Three idle rollers turn side by side on this shaft and lead strip into a press feeder. Each feeder has two such shafts, so plan for 600 a year.

Take the shaft's middle as datum. Side plates 5 mm thick, with 12.5 mm holes, stand with their inner faces at ±105 mm, and the shaft must hold them at that distance. Outside each plate come a spring washer 2.5 mm thick and an M12 dome nut with 14.4 mm of thread inside.

The rollers are hardened steel, 50 mm long, with ground 16 mm bores. They run directly on the shaft, as fast as the strip, up to 0.85 m/s at the 24 mm rim. Loose sleeves fill the space at the sides.

A hand or the strip's loop may press on the middle roller with 400 N. Oil drips from the strip and carries fine scale.

Steel rollers run straight on this shaft, so its surface matters more than its strength. I turn it from C45, harden the running part by induction and grind it to 15.94 mm, which gives the rollers 0.06 mm of play.

With 400 N in the middle of a 210 mm span the moment is at most 21 N m, and the stress 21,000 / 398 = 53 MPa.

The ends step down to M12. The steps lie exactly 210 mm apart, and the nuts pull the side plates against them, so the rollers cannot be pinched however hard the nuts are tightened.

Each threaded end is 19.5 mm long. Less the plate and the washer, 12 mm enters the nut, so it never reaches the end of the nut's 14.4 mm thread. A 1 mm chamfer starts each thread. The total length is 249 mm.

The part in CadQuery (millimetres):

```python
"""Roller shaft."""

import cadquery as cq

RUN = 0.06
LEAD_IN = 1
M12_D = 12
BODY_W = 220
SIDE_Y = BODY_W / 2
BRACKET_T = 5
BRACKET_Y = SIDE_Y - BRACKET_T
SHAFT_D = 16
SHAFT_END_L = 19.5

end = BRACKET_Y + SHAFT_END_L
shaft = (
    cq.Workplane("XY")
    .cylinder(2 * BRACKET_Y, (SHAFT_D - RUN) / 2)
    .union(cq.Workplane("XY").cylinder(2 * end, M12_D / 2))
    .faces("<Z or >Z")
    .edges()
    .chamfer(LEAD_IN)
)

result = shaft
```
